- 50,000 a year, for the turntable of a portable record player.
- Lies between platter and record, and takes the record round without slip or scratches.
- Platter: flat plastic top, 116 mm across inside its rounded edge. The mat must stay on it when the set is carried upright.
- Spindle: 7.15 mm, at the centre, standing 7.5 mm above the platter. At least 5.5 mm of it must stay free above the mat for a record adaptor.
- Records: 17 to 30 cm. The lightest weighs about 40 g, and the stylus drags on it with up to 2 Nmm.
- Dry rooms.

Friction is the whole job, so the mat is nitrile rubber. It is a flat ring, cut from 1.5 mm sheet with a steel-rule die and glued to the platter.

The lightest record decides whether it grips. Its 0.39 N, at a friction of 0.5 and a mean radius of 38 mm, holds 7.4 Nmm against 2 Nmm of stylus drag.

The outside is 114 mm, which stops 1 mm short of the platter's rounded edge, so no lip stands free to peel. The thickness leaves 6 mm of spindle above the mat. The 12 mm centre hole clears the spindle by 2.4 mm all round, so the mat drops over it and lies flat even if it is laid slightly off centre.

CAD program (OpenSCAD, mm):

```openscad
// Mat.

$fn = 96;

RIM_R = 57;
MAT_T = 1.5;
MAT_HOLE = 12;

eps = 0.01;

difference() {
    cylinder(r = RIM_R, h = MAT_T, $fn = 256);
    translate([0, 0, -eps])
        cylinder(d = MAT_HOLE, h = MAT_T + 2 * eps);
}
```
